Inside a slotted arm, one part must join guide block, drive belt and tower. Datum: the middle of the block's face; x out, y toward the arm's root, z up.

- Block: 45.4 long, 27 high; M3 threads, 3.5 deep, at y ±10, z ±10.
- Belt: T5, x 6.5 to 12.5. Strands at z ±9.1 with 1.2 mm teeth pointing inward. The lower strand's two ends meet at y 10 and are held here. A plate squeezes them from below, its top at z -10, on M2.5 screws at x 3.1, y 0 and ±19.7.
- Tower clamp: seats at x 13.3; M3 screws at (y 6, z 0) and (13, ±4); 3 mm pins at y 1.5 and 18, z -4.5.
- Stops touch at y ±23. At the rear stop a home switch's beam is at y 31, in a 6 mm fork on z 0, x -2 to 4. Trip it 2 mm earlier.
- Room: z ±15.5.

Belt pull reaches 51 N; a knock gives 14 N m. 400 a year.

Three interfaces this close together leave no room for joints between them, so the slider is one piece, milled from 6061-T6 and anodised.

A plate 46 mm long and 6.2 thick lies on the block. A lip along its top edge hooks 2 mm over the block's upper side and carries the weight, so the screws only clamp. Their heads sit in deep 6 mm bores with 3 mm of metal beneath. The lower two bores reach z -13, exactly where their bosses end, so in bosses as thick as the plate the wall there would thin to nothing. Below z -10 the bosses are therefore only 3 mm thick, level with the heads' seats.

A neck passes between the belt's strands, 0.6 mm clear of the upper teeth. Its underside is a comb with T5 grooves over 67 mm. Six teeth of each belt end work, about 8.5 N per tooth at 51 N. The ends meet at a block screw's bore, where the comb has no land to lose.

The vane for the switch is 10 mm long and reaches y 33, which trips the beam 2 mm before the stop. At 3 mm thick it has 1.5 mm on each side in the fork.

The part in CadQuery (millimetres):

```python
"""Y slider. Hangs by a lip on the Y block's side. Its neck passes between the belt's strands, and its vane enters the home switch.

The comb under the neck has the T5 tooth's flanks, and bears on six teeth of each belt end: 86 N, against 51 N in a stall

Drawn where it sits in the arm: the middle of the block's face is at x 4, y 87, z 0, with the brief's axes."""

from math import radians, tan
import cadquery as cq

SIDES = (-1, 1)
PITCH = {2.5: 0.45, 3: 0.5, 4: 0.7, 5: 0.8, 6: 1.0, 6.35: 0.907}  # ISO coarse, and 1/4-28 UNF
TAP_DRILL = {2.5: 2.05, 3: 2.5, 4: 3.3, 5: 4.2, 6: 5.0, 6.35: 5.5}
CLEAR = {2.5: 2.9, 3: 3.4, 4: 4.5, 5: 5.5, 6: 6.6}
LEAD_IN = 0.3
PIN_SLIDE = 3.05
DATUM_H = 2
Y_RANGE = (-294, 6)
GUIDES = {9: (9, 6.5, 20, 3.5, 10, 20, 32, 15, 10), 12: (12, 8, 25, 4.5, 13, 27, 45.4, 20, 20), 15: (15, 10, 40, 4.5, 16, 32, 58.8, 25, 25)}
SWITCH_BEAM = 3
CARRIAGE_Y = (121, 186)
Y_SWITCH_TIP = CARRIAGE_Y[0]
BELT_PITCH = 5
WHEEL_R = 9.1
SLIDER_Y, SLIDER_HALF, SLIDER_X, SLIDER_STEP_X, SLIDER_Z, SLIDER_NECK, SLIDER_R = 87, 23, (4, 17.3), 10.2, (-13, 15), (-WHEEL_R, 7.3), 2.2
BELT_JOINT = SLIDER_Y + GUIDES[12][8] / 2  # the belt's ends butt at a block screw, where the comb has no land
BELT_TOOTH_Y, TOOTH_GROOVE, TOOTH_FLANK = [BELT_JOINT + (k + 0.5) * BELT_PITCH for k in range(-67, 16)], 2.7, 20
COMB_Y, COMB_TOP = (BELT_JOINT - 7 * BELT_PITCH - 1, BELT_JOINT + 6 * BELT_PITCH + 1), -4
Y_OVERTRAVEL = 2  # from the home switch's beam to the bumper; the vane then still has 1.5 to the fork's floor
VANE = (Y_SWITCH_TIP + SWITCH_BEAM + Y_OVERTRAVEL - Y_RANGE[1] - SLIDER_Y - SLIDER_HALF, 3)
BELT_CLAMP_Z = -10
BELT_SCREWS = [(7.1, SLIDER_Y + k * 19.7) for k in (-1, 0, 1)]
CLAMP_SCREWS = [(93, 0), (100, -4), (100, 4)]
CLAMP_DOWELS = [(88.5, -4.5), (105, -4.5)]


def outline(corners, rounded, r):
    """A closed outline, with radius r at the corners that the selector takes."""
    return cq.Sketch().polygon([*corners, corners[0]]).vertices(rounded).fillet(r)


def corners_in(u, v):
    return cq.selectors.BoxSelector((u[0] - 0.1, v[0] - 0.1, -1), (u[1] + 0.1, v[1] + 0.1, 1))


def block(x, y, z):
    return cq.Workplane("XY", origin=(x[0], y[0], z[0])).box(x[1] - x[0], y[1] - y[0], z[1] - z[0], centered=False)


def span(middle, size):
    return middle - size / 2, middle + size / 2


def tapped(places, m, depth):
    """Blind threads, drilled two pitches deeper."""
    return places.cboreHole(TAP_DRILL[m], m, depth, depth + round(2 * PITCH[m] + 0.1, 1))


def block_holes(size):
    """Along and across a guide block."""
    return [(u * GUIDES[size][8] / 2, v * GUIDES[size][7] / 2) for u in SIDES for v in SIDES]


Y_BLOCK_SCREWS = [(SLIDER_Y + u, v) for u, v in block_holes(12)]

(front, rear), (low, top), r, vane = span(SLIDER_Y, 2 * SLIDER_HALF), SLIDER_Z, SLIDER_R, VANE[1] / 2
side, flank = GUIDES[12][5] / 2, TOOTH_GROOVE / 2
bosses = [c for y in span(SLIDER_Y, GUIDES[12][8]) for c in ((y - 4, BELT_CLAMP_Z), (y - 4, low), (y + 4, low), (y + 4, BELT_CLAMP_Z))]

body = outline(
    [(front, top), (front, BELT_CLAMP_Z), *bosses, (rear, BELT_CLAMP_Z), (rear, -vane), (rear + VANE[0], -vane),
     (rear + VANE[0], vane), (rear, vane), (rear, top)],
    corners_in((front + 1, rear - 1), (BELT_CLAMP_Z, BELT_CLAMP_Z)) + corners_in((rear, rear), (-vane, vane)),
    r,
)
slider = cq.Workplane("YZ", origin=(SLIDER_X[0], 0, 0)).placeSketch(body).extrude(SLIDER_STEP_X - SLIDER_X[0])
slider = slider.union(block((SLIDER_X[0] - DATUM_H, SLIDER_X[0]), (front, rear), (side, top)))
seat_x = SLIDER_X[0] + 3
slider = slider.cut(block((seat_x, SLIDER_X[1]), (front, rear), (low, BELT_CLAMP_Z)))  # the bosses end level with the heads' seats: beside the bores they would have no wall

neck = outline(
    [(COMB_Y[0], SLIDER_NECK[0]), (COMB_Y[1], SLIDER_NECK[0]), (COMB_Y[1], COMB_TOP), (rear, COMB_TOP), (rear, SLIDER_NECK[1]),
     (front, SLIDER_NECK[1]), (front, COMB_TOP), (COMB_Y[0], COMB_TOP)],
    corners_in((front, rear), (COMB_TOP, COMB_TOP)),
    r,
)
slider = slider.union(cq.Workplane("YZ", origin=(SLIDER_STEP_X, 0, 0)).placeSketch(neck).extrude(SLIDER_X[1] - SLIDER_STEP_X))

groove = [(-flank, -WHEEL_R), (flank, -WHEEL_R), (0, flank / tan(radians(TOOTH_FLANK)) - WHEEL_R)]
grooves = (
    cq.Sketch()
    .push([(y, 0) for y in BELT_TOOTH_Y if COMB_Y[0] < y < COMB_Y[1]])
    .polygon([*groove, groove[0]])
    .reset()
    .vertices(">Y")
    .fillet(0.9)
)
slider = slider.cut(cq.Workplane("YZ", origin=(SLIDER_STEP_X, 0, 0)).placeSketch(grooves).extrude(SLIDER_X[1] - SLIDER_STEP_X))

# the heads' bores: the upper two are round, the lower two are open below
upper_bores = (
    cq.Workplane("YZ", origin=(seat_x, 0, 0))
    .pushPoints([(y, z) for y, z in Y_BLOCK_SCREWS if z > 0])
    .circle(3)
    .extrude(SLIDER_X[1] - seat_x)
)
lower_bore = (
    cq.Workplane("YZ", origin=(seat_x, 0, BELT_CLAMP_Z))
    .moveTo(3, 0)
    .threePointArc((0, 3), (-3, 0))
    .close()
    .extrude(SLIDER_X[1] - seat_x)
)
slider = slider.cut(upper_bores)
for y, z in Y_BLOCK_SCREWS:
    if z < 0:
        slider = slider.cut(lower_bore.translate((0, y, 0)))

slider = (
    slider.copyWorkplane(cq.Workplane("YZ", origin=(SLIDER_X[1], 0, 0)))
    .pushPoints(CLAMP_DOWELS)
    .cskHole(PIN_SLIDE, PIN_SLIDE + 2 * LEAD_IN, 90, 5)
    .pushPoints(Y_BLOCK_SCREWS)
    .hole(CLEAR[3])
)
slider = tapped(slider.pushPoints(CLAMP_SCREWS), 3, 6)
underside = slider.copyWorkplane(cq.Workplane("YX", origin=(0, 0, BELT_CLAMP_Z)))
slider = tapped(underside.pushPoints([(y, x) for x, y in BELT_SCREWS]), 2.5, 7)

result = slider
```
